We need the lid for a small terminal box that holds a live brass bar at 500 V DC; it is pressed on by hand after wiring, 30,000 a year. The box measures 21 x 49 mm outside and 18 x 46 inside. Midway along each long wall is a window 9 wide and 2.5 high, its upper edge 5.5 below the rim. The bar, 10 wide, lies along the middle with its top 6.5 below the rim, and it must not lift when a cable is tugged. Clamping screws stand up to 2.2 mm out of the bar at its middle and at 10.5 and 18 to either side.

A 1.5 mm plate matches the box's outline, and everything else hangs from it. I mould it in flame-retardant PA6, which is tough enough for short snap hooks.

There are two hooks, 8 mm wide, one for each window. They taper from 1.0 to 0.8 mm and carry barbs of 0.5. Passing the wall bends them about 0.4 mm, some 6 mm from the root: 1.5 x 1.0 x 0.4/6² = 1.7 % strain, which nylon takes. The barbs then sit 0.2 below the windows' upper edges, so they snap home freely. Two slides release them from the mould.

Two cross ribs reach down 6.3 mm and stop 0.2 above the bar, which keeps it in its seat. They stand 5.25 either side of the middle, between the screws. The upper edge is rounded.

The part in CadQuery (millimetres):

```python
"""Block cover."""

import cadquery as cq

FINE_DRAFT = 0.6  # small mouldings and slender cores
RIB = 1.5
PLAY = 0.2
BLOCK_W = 21
BLOCK_L = 49
BLOCK_H = 22
INLETS = (18, 10.5, -10.5, -18)
LINK_W = 10
LINK_H = 14
SNAP_W, SNAP_Z, BARB = 8, 16.5, 0.5

wall, catch = BLOCK_W / 2 - RIB - 0.1, SNAP_Z - BLOCK_H - PLAY

cover = (
    cq.Workplane("XY")
    .box(BLOCK_W, BLOCK_L, RIB, centered=(True, True, False))
    .edges("|Z").fillet(2)
    .faces(">Z").edges().fillet(0.8)
)

# snap arms
arms = (
    cq.Workplane("XZ")
    .polyline([(wall - 1, 0), (wall - 0.8, catch - 2), (wall, catch - 2), (wall + BARB, catch - 0.4), (wall + BARB, catch),
               (wall, catch), (wall, 0)])
    .close()
    .extrude(SNAP_W / 2, both=True)
    .mirror("YZ", union=True)
)

# ribs that keep the link down
ribs = (
    cq.Workplane("XY")
    .pushPoints([(0, -INLETS[1] / 2), (0, INLETS[1] / 2)])
    .rect(LINK_W, 1.2)
    .extrude(RIB + LINK_H + PLAY - BLOCK_H, taper=FINE_DRAFT)
)

result = cover.union(arms).union(ribs)
```
